Design the left-handed propeller for a small ducted thruster: seen from behind, it turns anticlockwise to drive ahead, and it also runs in reverse. Take the axis of the shaft's drive pin as zero and measure aft. The pin is 2 mm thick and 10 mm long, across a 5 mm stainless shaft that keeps its size to 5.6 mm. An M4 thread for a lock nut then runs from 6.5 to 14.5 mm. The motor pod's nose is 2.5 mm ahead of the pin. The duct's throat is 82.8 mm wide at the pin and 83.4 mm at its outlet, 14.5 mm aft. The motor gives 0.17 N m at 3,400 rpm for 28 N of thrust, and 0.3 N m at 4,500 rpm for 49 N. It works in sea water and silt. Yearly need: 3,000.

Glass-filled nylon, PA6-GF30, suits a wet stainless shaft, because it can't corrode against it, and 3,000 a year pays for a mould.

There are five blades at a pitch of 0.6 diameters. Seen along the shaft, each is 30 mm wide at the tip, where the blades stand 51 mm apart. They never overlap, so a plain two-part mould opens along the axis. Measured along the shaft, the blades thin from 2.8 mm at 16 mm radius to about 1.5 mm at the tip. The tip circle is 80.8 mm, which leaves 1 mm to the throat.

The hub is 14 mm across and 10 mm long, and stops 1 mm short of the pod. A slot in its front face drops over the drive pin. Forward thrust presses the hub onto the pin, at about 49 / (2 x 2.5 x 2) = 5 MPa, and the nut holds it in reverse. The bore tapers from 5.25 to 5.06 mm, for draft.

CAD program (CadQuery, mm):

```python
"""Left propeller. The shaft's axis is z, which points ahead to the pod; the drive pin's axis, the brief's zero, lies at z = -17.5."""

import math
import cadquery as cq

SHAFT_R = 2.5
HUB, HUB_R, DRIVE_PIN_Z = (-26, -16), 7, -17.5
BLADES, BLADE_Z, BLADE_RISE, TIP_R = 5, -21, 2.9, 40.4  # a pitch of 0.6 diameters
BLADE_CHORD = (0.8, 0.35)  # half width seen along the shaft: at the axis, and its growth with the radius
BLADE_SECTIONS = [(4.5, 2.2, 5), (16, 1.5, 2.8), (28, 1.2, 2), (41, 1.1, 1.5)]  # radius, depth at the edges, in the middle


def peg(x, y, root, tip, r, draft=1.0):
    """An upright cone of radius r at its tip, which widens toward its root."""
    high = abs(tip - root)
    grow = high * math.tan(math.radians(draft))
    return cq.Workplane(obj=cq.Solid.makeCone(r, r + grow, high, cq.Vector(x, y, tip), cq.Vector(0, 0, root - tip)))


def slab(x, y, width, length, root, tip, r, draft=1.0):
    """An upright block of that size at its tip, which widens toward its root."""
    grow = abs(tip - root) * math.tan(math.radians(draft))
    small = cq.Sketch().rect(width, length).vertices().fillet(r).reset()
    large = cq.Sketch().rect(width + 2 * grow, length + 2 * grow).vertices().fillet(r + grow).reset()
    return (
        cq.Workplane("XY", origin=(x, y, tip))
        .placeSketch(small, large.moved(cq.Location(cq.Vector(0, 0, root - tip))))
        .loft(ruled=True)
    )


def half_chord(radius):
    return BLADE_CHORD[0] + BLADE_CHORD[1] * radius


def blade(hand):
    sections = []
    for radius, edge, middle in BLADE_SECTIONS:
        c, rise = half_chord(radius), hand * BLADE_RISE
        bulge = middle - edge / 2
        sections.append(
            cq.Workplane("YZ", origin=(radius, 0, BLADE_Z))
            .moveTo(-c, -rise + edge / 2)
            .bezier([(0, bulge), (c, rise + edge / 2)], includeCurrent=True)
            .lineTo(c, rise - edge / 2)
            .bezier([(0, -bulge), (-c, -rise - edge / 2)], includeCurrent=True)
            .close()
            .val()
        )
    vane = cq.Workplane(obj=cq.Solid.makeLoft(sections))
    return vane.intersect(cq.Workplane("XY").cylinder(100, TIP_R).rotate((0, 0, 0), (0, 0, 1), 180))


hand = -1

propeller = (
    cq.Workplane("XZ")
    .polyline([(0, HUB[0]), (HUB_R - 0.8, HUB[0]), (HUB_R - 0.1, HUB[0] + 1), (HUB_R, BLADE_Z), (HUB_R - 0.1, HUB[1] - 1), (HUB_R - 0.4, HUB[1]), (0, HUB[1])])
    .close()
    .revolve(360, (0, 0, 0), (0, 1, 0))
)
vane = blade(hand)
for i in range(BLADES):
    propeller = propeller.union(vane.rotate((0, 0, 0), (0, 0, 1), i * 360 / BLADES))
propeller = propeller.cut(slab(0, 0, 10.4, 2.05, HUB[1] + 1, DRIVE_PIN_Z - 1, 0.5, 2))  # slot for the drive pin
propeller = propeller.cut(peg(0, 0, HUB[1] + 1, HUB[0], SHAFT_R + 0.03, 0.55))

result = propeller
```
